Leads liquid refrigerant from a condenser to its receiver. Cabinet sizes in mm: x outward from the middle, y from the rear, z up from the floor.

- Start: a condenser tube facing +x, mouth at (158, 459, 118), bore 7.14, to be entered by 8.
- End: a receiver socket facing +x, mouth at (150, 278, 120), bore 7.1, 8 deep.
- In the way: a tube bend standing out to x 177, from y 416, z 118 to y 438, z 131.
- Sheet flanges reach out to x 169. A post begins at x 182.5, and the cabinet wall at x 185.5.
- Flow: 0.018 kg/s of liquid, about 1,050 kg/m³. Pressure 30 bar.
- Both joints are torch brazed. The inside must stay clean and dry.
- 3,000 a year.

Both ends face the cabinet's wall, so the pipe goes out, along and back in. Copper tube of 7 × 0.6 fits both sockets directly. Its 5.8 bore carries the liquid at 0.018 / 1,050 / 26.4 mm² = 0.65 m/s.

The free lane lies between x 169 and 182.5. At x 176 the tube keeps 3 or more to either side. A straight run at the height of the ends would hit the condenser's bend, so the pipe first drops to z 80, passes under it, and then climbs slowly to z 120.

All three bends have a radius of 12, so one bending tool makes them. Their outer wall thins to about 0.46, and at 30 bar it carries 3 × 7 / (2 × 0.46) = 23 MPa, low for soft copper.

The model, in build123d:

```python
"""Condenser outlet."""

from math import cos, radians
from build123d import *

X = Vector(1, 0, 0)
Y = Vector(0, 1, 0)
Z = Vector(0, 0, 1)
CUT, BOTH = Mode.SUBTRACT, (1, -1)
FRAME_T = 1.2
BASE_T = 2
BASE_Z = 52
FLOOR = BASE_Z + BASE_T
DECK_REAR = 235
COIL_Y = 437.5
COIL_Z = 262
COIL_H = 300
TUBE_PITCH = 25
TUBES = 12
TUBE_END = 158
BEND_D = 7
BEND_WALL = 0.6
ROW_PITCH = TUBE_PITCH * cos(radians(30))
EVAP_X = 115
EVAP_Y = 12
EVAP_Z = 540
EVAP_PORTS = (46, 168)
PLATE_PITCH = 2
PLATES = 20
COVER_T = 2
NOZZLE_L = 18
PACK = COVER_T + PLATES * PLATE_PITCH
EVAP_FRONT = EVAP_Y + PACK + COVER_T
WATER_X, GAS_X = (EVAP_X + s * EVAP_PORTS[0] / 2 for s in BOTH)
HIGH_Z, LOW_Z = (EVAP_Z + s * EVAP_PORTS[1] / 2 for s in BOTH)
COMPRESSOR, ACCUMULATOR = Vector(105, 130, FLOOR), Vector(-67, 67, 0)
DISCHARGE_TOP = 305
SUCTION_TOP = 295
RECEIVER = Vector(110, 278, FLOOR)
RECEIVER_PORT = 32
RECEIVER_IN_Z = 120
LIQUID, COIL_PIPE, HOT, FEED, SUCTION = (6.35, 0.7, 12), (BEND_D, BEND_WALL, 12), (7.94, 0.75, 16), (9.52, 0.8, 18), (12.7, 0.8, 20)  # diameter, wall, bend radius
SOCKET = 8
TEE_STOP = 6
CROSS_STOP = 8
HEADER_X, DRIER, DRIER_L = 176, Vector(168, 185, 150), 100
LOOP_TOP, HOT_LOOP_TOP, HOT_LOOP_Z, COLD_LOOP, LIQUID_Z = 390, 378, 220, Vector(-38, 180, 220), 80  # the loops take up the compressor's shake
VALVE_DOWN = 38
VALVE_SIDE = 34
FEED_TEE, CROSS = Vector(50, 105, LOW_Z), Vector(20, 150, 572)
COLD_VALVE, HOT_VALVE = FEED_TEE + Z * (TEE_STOP + VALVE_DOWN), Vector(-5, FEED_TEE.Y, 516)
LIQUID_TEE, SWITCH_TEE = (valve + Y * (VALVE_SIDE + TEE_STOP) for valve in (COLD_VALVE, HOT_VALVE))
P_CLIP_T = 0.5
P_CLIP_TAIL = 5
LINER_T = 1.2
HOT_CLIP_D = 8
STANDOFF = 8


def at(point, axis=Z, x=None):
    """The place whose z runs along axis."""
    return Plane(Vector(point), x_dir=x, z_dir=axis).location


def tube_at(row, k, x=0):
    """Condenser tube k, from below, of row 0 (rear) to 2; the middle row is staggered."""
    return Vector(x, COIL_Y + (row - 1) * ROW_PITCH, COIL_Z - COIL_H / 2 + TUBE_PITCH * (k + 0.25 + 0.5 * (row == 1)))


def clip_hole(d):
    """Where the screw of a P-clip round d meets the face that it lies on."""
    r = d / 2 + LINER_T + P_CLIP_T
    return at((r + P_CLIP_TAIL, -r, 0), Y)


HOT_TEE = Vector(160, DECK_REAR + FRAME_T - STANDOFF + clip_hole(HOT_CLIP_D).position.Y, tube_at(0, TUBES - 1).Z)


def pipe(size, *points):
    """A bent tube through its corners."""
    d, wall, radius = size
    points = [Vector(p) for p in points]
    with BuildPart() as part:
        with BuildLine() as path:
            FilletPolyline(*points, radius=radius)
        with BuildSketch(Plane(points[0], z_dir=points[1] - points[0])):
            Circle(d / 2)
            Circle(d / 2 - wall, mode=CUT)
        sweep(path=path.wire())
    return part.part


GAS_IN, LIQUID_OUT, INTAKE, NOZZLE_Y = tube_at(0, TUBES - 1), tube_at(2, 0), COMPRESSOR + ACCUMULATOR, EVAP_FRONT + NOZZLE_L - SOCKET
PIPES = {  # size, then the corners in the way of the flow
    "Discharge pipe": (HOT, COMPRESSOR + Z * (DISCHARGE_TOP - SOCKET), (COMPRESSOR.X, COMPRESSOR.Y, HOT_LOOP_TOP), (COMPRESSOR.X, HOT_TEE.Y, HOT_LOOP_TOP),
                       (COMPRESSOR.X, HOT_TEE.Y, HOT_LOOP_Z), (HOT_TEE.X, HOT_TEE.Y, HOT_LOOP_Z), HOT_TEE - Z * TEE_STOP),
    "Condenser inlet": (COIL_PIPE, HOT_TEE + Y * TEE_STOP, (HOT_TEE.X, 270, GAS_IN.Z), (HEADER_X, 320, GAS_IN.Z), GAS_IN + X * HEADER_X, GAS_IN + X * (TUBE_END - SOCKET)),
    "Condenser outlet": (COIL_PIPE, LIQUID_OUT + X * (TUBE_END - SOCKET), LIQUID_OUT + X * HEADER_X, (HEADER_X, LIQUID_OUT.Y, LIQUID_Z),
                         (HEADER_X, RECEIVER.Y, RECEIVER_IN_Z), (RECEIVER.X + RECEIVER_PORT, RECEIVER.Y, RECEIVER_IN_Z)),
    "Receiver pipe": (COIL_PIPE, (RECEIVER.X + RECEIVER_PORT, RECEIVER.Y, LIQUID_Z), (HEADER_X, RECEIVER.Y, LIQUID_Z), (DRIER.X, DRIER.Y, LIQUID_Z), DRIER + Z * SOCKET),
    "Liquid pipe": (LIQUID, DRIER + Z * (DRIER_L - SOCKET), (DRIER.X, DRIER.Y, LIQUID_TEE.Z), (LIQUID_TEE.X, DRIER.Y, LIQUID_TEE.Z), LIQUID_TEE + Y * TEE_STOP),
    "Hot gas pipe": (HOT, HOT_TEE + Z * TEE_STOP, (HOT_TEE.X, HOT_TEE.Y, HOT_VALVE.Z), (HOT_VALVE.X, HOT_TEE.Y, HOT_VALVE.Z), SWITCH_TEE + Y * TEE_STOP),
    "Bypass elbow": (HOT, HOT_VALVE - Z * (VALVE_DOWN - SOCKET), (HOT_VALVE.X, HOT_VALVE.Y, LOW_Z), FEED_TEE - X * TEE_STOP),
    "Feed pipe": (FEED, FEED_TEE + X * TEE_STOP, (GAS_X, FEED_TEE.Y, LOW_Z), (GAS_X, NOZZLE_Y, LOW_Z)),
    "Suction pipe": (SUCTION, (GAS_X, NOZZLE_Y, HIGH_Z), (GAS_X, CROSS.Y, HIGH_Z), (CROSS.X, CROSS.Y, HIGH_Z), CROSS + Z * CROSS_STOP),
    "Suction loop": (SUCTION, CROSS - Z * CROSS_STOP, (CROSS.X, CROSS.Y, COLD_LOOP.Z), COLD_LOOP, (COLD_LOOP.X, COLD_LOOP.Y, LOOP_TOP),
                     (INTAKE.X, INTAKE.Y, LOOP_TOP), INTAKE + Z * (SUCTION_TOP - SOCKET)),
}

result = pipe(*PIPES['Condenser outlet'])
```
